In a cable guide, two of these stand across a steel channel and hold the ends of two fixed 10 mm axles, at y = ±16.5 and z = 19.5 mm from the middle of the channel's mounting face. The channel is 2.66 mm sheet with flange inner faces at y = ±30.84; the flange's lower edge is at z = 10.5 here, and each flange has a slit 3.2 mm wide from z = 15 to 24. The base has a window to y = ±19, whose end edge the part must butt against, and beside it strips out to y = ±24 with their top at z = 2.66. One flange is swung closed after the part is in. A roller passes over it with its underside at z = 31.5, and nothing may reach the mounting face. An axle pushes with up to 5.7 kN, mostly along y. Outdoor use, in mud and salt; 100,000 a year.

The load lies almost in the part's own plane, so a flat plate does the job. In 2.66 mm S355, the channel's own sheet, an axle hole sees 5,700 / (10 × 2.66) = 214 MPa against a yield of 355. One stroke of a compound die pierces and blanks it. It is welded in and coated with the channel.

- **Tenons:** 7.5 mm high in the 9 mm slits, so the closing flange can swing over them. They end 0.5 mm below the flange's outer face, which leaves a recess for a tack weld.
- **Shoulders:** 61.68 mm apart, so they set the flange spacing.
- **Foot:** a tongue 30 mm wide drops into the window and stops at z = 0.5. Beside it the plate rests on the strips, then slants up to the flange's lower edge.
- **Top:** at 29.5 mm it leaves 2 mm under the roller and 4.75 mm of metal above the 10.5 mm axle holes.

CAD program (FreeCAD, mm):

```python
"""Wall."""

import FreeCAD as App
import Part
from FreeCAD import Vector

SHEET = 2.66  # 12 gauge
WIDTH = 67
RAIL_R = 3
CORNER_R = 1.5  # in the corners of the punches
NOTCH_Z = 10.5
NOTCH_Y = 24  # outer edge of the strips beside the window
HOLE_PLAY = 0.5  # axle holes, on the diameter
WALL_TOP = 29.5
TONGUE = 15  # half its width
LONG_Y = 16.5  # axis of a long roller
LONG_Z = 19.5  # crossing rollers clear by half the cable's thickness
SLIT_Z = 15
SLIT_HIGH = 9
SLIT_R = 0.5
TENON_PLAY = 0.75  # above and below, for the swing of the flange
TENON_SUNK = 0.5  # tenons and tongue end short of the outer faces
AXLE_D = 10
INSIDE = WIDTH - 2 * SHEET  # between the flanges
WALL_SIDE, TENON_END = INSIDE / 2, WIDTH / 2 - TENON_SUNK
TENON_LOW, TENON_TOP = SLIT_Z + TENON_PLAY, SLIT_Z + SLIT_HIGH - TENON_PLAY
TENON_EDGE = [(WALL_SIDE, TENON_LOW, SLIT_R), (TENON_END, TENON_LOW, CORNER_R), (TENON_END, TENON_TOP, CORNER_R), (WALL_SIDE, TENON_TOP, SLIT_R)]
TONGUE_EDGE = [(TONGUE, TENON_SUNK, CORNER_R), (TONGUE, SHEET, SLIT_R)]
WALL_EDGE = [*TONGUE_EDGE, (NOTCH_Y, SHEET, CORNER_R), (WALL_SIDE, NOTCH_Z, RAIL_R), *TENON_EDGE, (WALL_SIDE, WALL_TOP, RAIL_R)]


def both_sides(edge, centre=0):
    return edge + [(2 * centre - u, v, radius) for u, v, radius in edge[::-1]]


def rounded(points, thickness):
    """A polygon whose corners have the given radii."""
    corners = [Vector(0, u, v) for u, v, _ in points]
    outline = Part.makePolygon(corners + corners[:1])
    shape = Part.Face(outline).extrude(Vector(thickness, 0, 0))
    for u, v, radius in points:
        corner = Vector(thickness / 2, u, v)
        edge = min(shape.Edges, key=lambda e: e.CenterOfMass.distanceToPoint(corner))
        shape = shape.makeFillet(radius, [edge])
    return shape


axle_holes = [
    Part.makeCylinder((AXLE_D + HOLE_PLAY) / 2, SHEET, Vector(0, y, LONG_Z), Vector(1, 0, 0))
    for y in (-LONG_Y, LONG_Y)
]
wall = rounded(both_sides(WALL_EDGE), SHEET).cut(axle_holes)

result = wall
Part.show(result)
```
